Sheet skirts 3 mm thick hang round a factory cart, and where two of them meet something must hold both edges. Heights are from the floor: the box section above ends at 360 mm and the skirts reach from 100 to 358 mm. They meet with a 2 mm gap. Each has M6 screws 18 mm from the middle of that gap, at 120 and 333 mm. A stiffening rail runs up to the part from each side along the bottom. Pallet trucks knock the skirts; count on 1 kN inward at 120 mm height. Five a cart, 500 a year.

The part is a cantilever hanging from the box section, with the knock 240 mm below its weld. In S235 flat bar of 80 × 10 mm the stress is 1000 × 240 / 1333 = 180 MPa at the weld and 1000 × 213 / 1133 = 188 MPa across the upper screw holes, even if the rails give no help.

The 80 mm width also puts both columns of screws on one bar, 22 mm from its edges, so the two skirts stay in line with each other. Ten millimetres is enough for an M6 thread without a nut behind, where no hand would reach.

The bar is 260 mm long, from the box section to the skirts' lower edge. It is sawn square and needs no other shaping. Its four holes are tapped through the skirts once it is welded in, so welding distortion does not spoil the fit.

The part in FreeCAD (millimetres):

```python
"""Seam post. The origin is the bar's middle, 230 mm above the floor; X runs along the skirts and Z up."""

import FreeCAD as App
import Part
from FreeCAD import Vector

DECK_Z = 450
BAND_H = 90
SKIRT_Z = 100
BAND_Z = DECK_Z - BAND_H
SCREW_Z = (120, 333)
SEAM_POST_W = 80
POST_T = 10
SEAM_SCREW = 18
FRONT = Vector(0, -1, 0)


def post_holes(columns):
    return [(x, z - (SKIRT_Z + BAND_Z) / 2) for x in columns for z in SCREW_Z]


w = SEAM_POST_W
h = POST_T
length = BAND_Z - SKIRT_Z
holes = post_holes([-SEAM_SCREW, SEAM_SCREW])
d = 6

bar = Part.makeBox(w, h, length, Vector(-w / 2, -h / 2, -length / 2))
for x, z in holes:
    bar = bar.cut(Part.makeCylinder(d / 2, h, Vector(x, h / 2, z), FRONT))

result = bar
Part.show(result)
```
